Carries batteries and electronics in the bottom of a round floating hull. Positions are x, y in mm from the hull's axis.
- Rests on four bosses tapped M5 at (±160, ±58), 12 mm above the hull's floor.
- A sounder housing 58 mm across rises through the middle.
- Two batteries, 151 (x) by 98 by 95 mm and 3.6 kg each, centred at (-14, -118) and (-14, 104). Their hold-down straps are 30 mm wide, take M4 screws at x -14, y -181, -55, 41 and 167, and reach 8.6 mm past the outer screws.
- Four M5 pillars for a shelf at x -94.5 and 66.5, y -118 and 104. Total load about 9 kg.
- A cable clip, M4, at (149.7, 96).
- It is lowered in ready loaded, past a lug that reaches in to a radius of 196 mm. Nobody can reach beneath it afterwards.
- Five a year.

Batteries, pillars and shelf are fitted on the bench, and none of them needs an upright wall, so a flat disc will do. It is laser-cut from 3.04 mm 5052 sheet, with no bends.

The straps' outer corners lie 192 mm from the axis and the lug allows 196, which settles the diameter at 390 mm. A 70 mm hole clears the sounder's housing by 6 mm all round.

As a beam across the 320 mm between bosses, with 90 N at mid-span and the centre hole taken out, the sheet sees about 15 MPa. That is far below yield.

The straps and the clip are screwed from above, where no spanner reaches the underside. Their five holes are 5.4 mm, for self-clinching M4 nuts, and are drilled to size after cutting. The bosses and pillars get plain 5.5 mm holes. The pillars' screw heads and the nuts hang in the 12 mm gap below.

CAD program (CadQuery, mm):

```python
"""Floor tray. Its top face is z = 0."""

import cadquery as cq

GAUGE_11 = 3.04
CLEAR = {2: 2.4, 3: 3.4, 4: 4.5, 5: 5.5}  # clearance holes, ISO 273 medium
CLINCH_HOLE = {3: 4.2, 4: 5.4}


def four_ways(x, y):
    return [(x, y), (-x, y), (-x, -y), (x, -y)]


BOSSES = four_ways(160, 58)
LEG_R = 193
LEG_ANGLES = range(45, 360, 90)
LEG_AF = 11.11
FLOOR_T, FLOOR_D, FLOOR_HOLE = GAUGE_11, 390, 70
STACK = (-14, -7)  # batteries and shelf stand off the axis, to balance the weight of a port in the hull's +x side so that the hull floats level
BATTERY = (151, 98, 95)
BATTERY_Y = 111
STRAP_SCREW = 63
PILLARS = four_ways(BATTERY[0] / 2 + 5, BATTERY_Y)  # they also stop the batteries' ends
CORD_D = 7
COIL_END = 38
CLIP_T = 1.2
CLIP_SCREW_X = 9
CLIP_RISE = CORD_D / 2 + CLIP_T

BATTERIES = [(STACK[0], STACK[1] + y) for y in (-BATTERY_Y, BATTERY_Y)]
PILLAR_FEET = [(STACK[0] + x, STACK[1] + y) for x, y in PILLARS]
STRAP_SCREWS = [(x, y + foot) for x, y in BATTERIES for foot in (-STRAP_SCREW, STRAP_SCREW)]
FLOOR_CLIP_SCREW = (
    cq.Location((0, 0, 0), (0, 0, 1), LEG_ANGLES[0])
    * cq.Location((LEG_R - LEG_AF / 2 - CLIP_RISE - CLIP_SCREW_X, -COIL_END, 0))
).toTuple()[0][:2]

result = (
    cq.Workplane("XY")
    .circle(FLOOR_D / 2)
    .circle(FLOOR_HOLE / 2)
    .extrude(-FLOOR_T)
    .pushPoints(BOSSES + PILLAR_FEET)
    .hole(CLEAR[5])
    .pushPoints(STRAP_SCREWS + [FLOOR_CLIP_SCREW])
    .hole(CLINCH_HOLE[4])
)
```
